We need the moving half of an end stop for a robot's turning column; 1,000 a year. It hangs under a steel flange that turns with the column. Take the flange's underside as datum, and measure radii from the turning axis.

- The flange reaches to radius 240. Two M16 screws pass up through it at radius 222.5, 9° either side of the stop's middle.
- Inside, a round body of radius 207 hangs below the flange.
- A loose ring lies below. Its hoop reaches to radius 209, with its top 48 mm under the datum. Its tooth reaches to radius 255, with its top 40 mm under.
- The tooth's flank is flat. At contact it lies parallel to the stop's centre line, 20 mm beside it, on either side. It is left as cast, with 1° of draft: the tooth widens downward.
- Fixed lugs pass 62 mm under the datum.

In a crash the tooth pushes with 80 kN, either way. The place is dry and greasy.

The dog has to catch a tooth 40 mm down and still pass lugs at 62, so it ends at 57 mm. That gives 17 mm of overlap with the tooth and 5 mm of air below.

A nose 40 mm wide meets both flanks. It is 40 mm deep radially, because its inner side is cut back to radius 213 to clear the hoop by 4 mm. The flanks' draft makes its lower end touch first. With all 80 kN there, 37 mm below the nose's root, the stress is 80,000 × 37 / (40 × 40² / 6) = 278 MPa. C45 bears that without hardening: normalised bar of this thickness yields at 305 MPa or more.

The foot is 20 mm thick and 120 mm long, so it reaches well past both screws and resists tipping. It starts at radius 208, 1 mm clear of the round body.

All faces are flat and square, so it is milled from flat bar: two shoulders, one relief and two 17.5 mm holes. It is blackened against rust.

The part in build123d (millimetres):

```python
"""A1 stop dog, drawn upside down: z = 0 is the flange's underside, and z runs down from it. The Z axis is the column's turning axis."""

import math
from collections import namedtuple
from build123d import *

LEAD_IN = 0.8
PITCH = {3: 0.5, 4: 0.7, 5: 0.8, 6: 1, 8: 1.25, 10: 1.5, 12: 1.75, 16: 2, 20: 2.5, 24: 3}
CLEAR = {3: 3.4, 4: 4.5, 5: 5.5, 6: 6.6, 8: 9, 10: 11, 12: 13.5, 16: 17.5, 24: 26}
CAP_HEAD = {3: (5.5, 2.5), 4: (7, 3), 5: (8.5, 4), 6: (10, 5), 8: (13, 6), 10: (16, 8), 12: (18, 10), 16: (24, 14)}  # ISO 4762 head and key
STANDING = (Align.CENTER, Align.CENTER, Align.MIN)
Holes = namedtuple("Holes", "name face spots d depth kind over pitch", defaults=("drill", 0, None))
Seat = namedtuple("Seat", "name face d height cored fit", defaults=(0, False))
Pad = namedtuple("Pad", "name face length width height cored", defaults=(False,))
PAD_CORNER = 25
Side = namedtuple("Side", "name face length height d")


def shifted(plane, x=0, y=0, z=0, turn=0):
    return Plane(plane.location * Pos(x, y, z) * Rot(0, 0, turn))


def polar(r, angle, centre=(0, 0)):
    return centre[0] + r * math.cos(math.radians(angle)), centre[1] + r * math.sin(math.radians(angle))


def ring(pcd, count, start=0):
    return tuple(polar(pcd / 2, start + 360 * k / count) for k in range(count))


def outline(points, plane=Plane.XY):
    """A polygon; a third number rounds that corner."""
    with BuildSketch(plane) as sketch:
        with BuildLine():
            Polyline(*[p[:2] for p in points], close=True)
        make_face()
        for x, y, radius in (p for p in points if len(p) == 3):
            fillet(sketch.vertices().sort_by_distance((x, y, 0))[0], radius)
    return sketch.sketch


def oblong(length, width, corner, plane=Plane.XY):
    with BuildSketch(plane) as sketch:
        RectangleRounded(length, width, corner)
    return sketch.sketch


def stadium(length, width, plane):
    """length: between the centres of its ends."""
    with BuildSketch(plane) as sketch:
        SlotCenterToCenter(length, width)
    return sketch.sketch


def turned(profile, plane=Plane.XY, mode=Mode.ADD):
    """Revolves a profile of (r, z) about the plane's normal."""
    half = Plane(plane.origin, x_dir=plane.x_dir, z_dir=-plane.y_dir)
    return revolve(outline(profile, half), Axis(plane.origin, plane.z_dir), mode=mode)


def raised(sketch, way, height, draft=0, mode=Mode.ADD):
    """Extrudes a sketch along way; with draft it narrows as it rises."""
    face = sketch.face()
    return extrude(face if face.normal_at().dot(Vector(way)) > 0 else -face, height, taper=draft, mode=mode)


def hole_profile(holes):
    r, top, depth = holes.d / 2, holes.over, holes.depth
    point = math.tan(math.radians(20 if holes.d < 30 else 31))  # carbide drills have a point of 140 degrees, the large twist drills one of 118
    if holes.kind == "flat":
        return [(0, top), (r, top), (r, -depth), (0, -depth)]
    if holes.kind == "drill" or holes.kind == "jig ream" and holes.d < 30:
        return [(0, top), (r, top), (r, -depth), (0, -depth - r * point)]
    core, deep = pilot_hole(holes)
    if holes.kind == "jig ream":
        return [(0, top), (r, top), (r, -depth), (core / 2, -depth), (0, -depth - core / 2 * point)]
    return [(0, top), (r, top), (r, -depth), (core / 2, -depth), (core / 2, -deep), (0, -deep - core / 2 * point)]


def pilot_hole(holes):
    """Size and depth of the drill that goes before a tap or reamer."""
    if holes.kind in ("ream", "jig ream"):
        return round(holes.d - (0.2 if holes.d <= 13 else 0.5), 1), holes.depth + 1
    pitch = holes.pitch or PITCH[holes.d]
    return round(holes.d - pitch + 0.01, 1), holes.depth + 2 * pitch


def machine(*features):
    """Cuts holes, seats, sides and pads out of the part that is being built."""
    for f in features:
        if isinstance(f, Holes):
            tool = turned(hole_profile(f), mode=Mode.PRIVATE)
            with Locations(f.face), Locations(*f.spots):
                add(tool, mode=Mode.SUBTRACT)
        elif isinstance(f, Seat):
            r = f.d / 2
            mouth = [(r, f.height - LEAD_IN), (r + LEAD_IN, f.height)] if f.fit else [(r, f.height)]
            turned([(0, 0), (r, 0), *mouth, (0, f.height)], f.face, Mode.SUBTRACT)
        elif isinstance(f, Side):
            raised(stadium(f.length, f.d, Plane(f.face.offset(f.d / 2).origin, x_dir=f.face.x_dir, z_dir=f.face.y_dir)), f.face.y_dir, f.height, mode=Mode.SUBTRACT)
        else:
            raised(oblong(f.length, f.width, PAD_CORNER, f.face), f.face.z_dir, f.height, mode=Mode.SUBTRACT)


Reducer = namedtuple("Reducer", "od flange body pilot pilot_depth tail tail_depth carrier out screw case_holes out_screw out_holes spigot shaft")
INPUT_D = 50
MAIN = Reducer(480, 45, 414, 400, 14, 380, 34, 350, 95, 16, ring(445, 20, 9), 16, ring(250, 18, 10), 160, INPUT_D)
DOG_NOSE = 40


def screw_holes(face, spots, size, through, sunk=0):
    """Clearance holes, with counterbores if the heads are sunk."""
    return [*([Holes("Counterbores", face, spots, CAP_HEAD[size][0] + 1, sunk, "flat")] if sunk else []), Holes("Screw holes", face, spots, CLEAR[size], through + 1)]


DOG_INNER, DOG_T, DOG_LENGTH, DOG_FOOT, DOG_HEIGHT, DOG_RELIEF = 208, 45, 120, 20, 57, 5
DOG_SCREWS = (MAIN.case_holes[0], MAIN.case_holes[-1])
DOG_CUTS = [*(Pad("Shoulder", shifted(Plane.XY, DOG_INNER + DOG_T / 2, side * (DOG_NOSE / 2 + 30), DOG_FOOT), 150, 60, DOG_HEIGHT - DOG_FOOT) for side in (-1, 1)),
            Pad("Way for the hoop", shifted(Plane.XY, DOG_INNER + DOG_RELIEF - 30, 0, DOG_FOOT, 90), 150, 60, DOG_HEIGHT - DOG_FOOT),
            *screw_holes(Plane.XY.offset(DOG_FOOT), DOG_SCREWS, MAIN.screw, DOG_FOOT)]

with BuildPart() as dog:
    with Locations((DOG_INNER + DOG_T / 2, 0, 0)):
        Box(DOG_T, DOG_LENGTH, DOG_HEIGHT, align=STANDING)
    machine(*DOG_CUTS)

result = dog.part
```
